- Floor of a flat air duct in a robot vacuum, between the dust bin's outlet and the blower's inlet.
- Datum: the blower's axis; heights from the ground, in mm.
- Blower: top face at 51.5, inlet collar 27.5 across up to 53.5. A foam ring 40 across, 28 in bore and 4.5 thick is to be squeezed to 3 mm on that face.
- Two bosses for 2.6 mm thread-forming screws end at 54.5, 55 behind the axis and 32.5 to each side.
- Over the axis a post of the robot's top shell holds the duct's roof down at 67.5, against the push of the foam ring.
- The duct's upper half begins at 56.5. Its 2 mm walls follow a belt round three circles: radius 19 at the axis, and radius 6, 90.5 behind and 23 to each side.
- The duct ends 82.5 behind the axis, where a foam frame 58 wide presses on it from 54 high upward.
- A circuit board begins 21 ahead of the axis.
- Suction of 2.1 kPa. 100,000 a year.

The foam ring and the bosses both put the underside at 54.5 mm, and the upper half begins at 56.5 mm, so the tray is a flat ABS plate 2 mm thick. Over a width of some 50 mm, 2.1 kPa bends it with only about 1 MPa.

Its outline is that of the upper half, and its front stays 2 mm clear of the board. The inlet hole is 27 mm across, a little smaller than the foam's bore, so the foam's inner edge has plate above it all round. Round the front its outer edge stands out 1 mm past the plate, which leaves 5 of its 6 mm to seal.

Both halves are ABS so that they can be welded airtight. A tongue 1 mm high and 1 mm wide runs just inside the walls and centres the upper half for that. The weld is ultrasonic, and two flat faces might weld in patches and leak. So the plate has a ridge for it to melt, 0.4 mm high and 0.76 mm wide at its foot, under the middle of the upper half's walls. Before it melts, the tongue still reaches 0.6 mm into the upper half. The ridge stops 0.2 mm short of the rear face, to keep the melt off the foam frame.

At the rear the plate turns down into a flange that reaches to 52.5 mm, which backs the lower edge of the foam frame. Two ears reach out to the bosses, so the screws stay outside the air path. Nothing is undercut, and the mould opens straight.

CAD program (FreeCAD, mm):

```python
"""Duct tray. The origin is on the ground, 29 behind the blower's axis; y points to the rear."""

from math import asin, atan2, cos, degrees, dist, radians, sin, tan

import FreeCAD as App
import Part
from FreeCAD import Vector

SIDES = (1, -1)  # left, right


def polar(r, angle, at=(0, 0)):
    return at[0] + r * cos(radians(angle)), at[1] + r * sin(radians(angle))


def pairs(*places):
    return [(side * x, y) for x, y in places for side in SIDES]


def heading(a, b):
    return degrees(atan2(b[1] - a[1], b[0] - a[0]))


THIN = 2.0
FINE = 0.6  # degrees on ribs, bosses and deep pockets
CLEAR = {2.2: 2.5, 2.6: 2.9, 2.9: 3.2}
FAN_AT = (0, -29)
DUCT_Z, DUCT_END, DUCT_SCREWS, AIR_HALF = (56.5, 65.5), 53.5, pairs((32.5, 26)), 26
TANK_Z = (12.4, 50)
CAP_TOP = TANK_Z[1] + THIN
DIRECTOR = 0.4  # height of the ridge that melts in the weld


def hull(circles, z, grow=0):
    """The belt line at height z round circles (x, y, r) that are listed anticlockwise."""
    ring = [((x, y), r + grow) for x, y, r in circles]
    ways = [heading(a, b) - 90 + degrees(asin((ra - rb) / dist(a, b))) for (a, ra), (b, rb) in zip(ring, ring[1:] + ring[:1])]
    edges = []
    for k, (at, r) in enumerate(ring):
        come, go, (to, reach) = ways[k - 1], ways[k], ring[(k + 1) % len(ring)]
        start = Vector(*polar(r, come, at), z)
        middle = Vector(*polar(r, come + (go - come) % 360 / 2, at), z)
        end = Vector(*polar(r, go, at), z)
        edges.append(Part.Arc(start, middle, end).toShape())
        edges.append(Part.makeLine(end, Vector(*polar(reach, go, to), z)))
    return Part.Wire(edges)


def slab(wire, height):
    return Part.Face(wire).extrude(Vector(0, 0, height))


def holes(places, d, z0, z1):
    return [Part.makeCylinder(d / 2, z1 - z0, Vector(x, y, z0)) for x, y in places]


DUCT_CIRCLES = [(*FAN_AT, 19), (AIR_HALF - 3, DUCT_END + 8, 6), (3 - AIR_HALF, DUCT_END + 8, 6)]


def duct_end(z0, z1):
    """The wall across the duct's end, full size at z0 and narrowing down to z1."""
    half, lean = AIR_HALF + 6, (z0 - z1) * tan(radians(FINE))
    wall = Part.makeWedge(
        lean - half, z1, lean - DUCT_END, -DUCT_END, -half,
        half - lean, z0, THIN - DUCT_END - lean, THIN - DUCT_END, half,
    )
    # the wedge narrows along y: stand it up
    return wall.rotated(Vector(0, 0, 0), Vector(1, 0, 0), 90)


floor = DUCT_Z[0]

# drawn as moulded: it melts flat as the hood is welded on
spread = DIRECTOR * tan(radians(35))
outside = Part.makeLoft([
    hull(DUCT_CIRCLES, floor, 0.1 + spread - THIN / 2),
    hull(DUCT_CIRCLES, floor + DIRECTOR, 0.1 - THIN / 2),
], True, True)
inside = Part.makeLoft([
    hull(DUCT_CIRCLES, floor, -0.1 - spread - THIN / 2),
    hull(DUCT_CIRCLES, floor + DIRECTOR, -0.1 - THIN / 2),
], True, True)
director = outside.cut(inside)
director = director.cut(Part.makeBox(100, 30, 3, Vector(-50, DUCT_END - 0.2, floor - 1)))

part = slab(hull(DUCT_CIRCLES, floor - THIN), THIN)
# a tongue locates the hood for welding
tongue = slab(hull(DUCT_CIRCLES, floor, -THIN - 0.1), 1)
tongue = tongue.cut(slab(hull(DUCT_CIRCLES, floor, -THIN - 1.1), 1))
ears = slab(hull([(*at, 3.5) for at in DUCT_SCREWS], floor - THIN), THIN)
part = part.fuse(ears).removeSplitter().fuse(tongue)
part = part.cut(Part.makeBox(100, 30, 40, Vector(-50, DUCT_END - 1, 40)))
part = part.fuse(duct_end(floor, CAP_TOP + 0.5)).removeSplitter()
part = part.fuse(director)  # after the flange, which carries its ends
for hole in holes([FAN_AT], 27, floor - THIN, floor) + holes(DUCT_SCREWS, CLEAR[2.6], floor - THIN, floor):
    part = part.cut(hole)

result = part.removeSplitter()
Part.show(result)
```
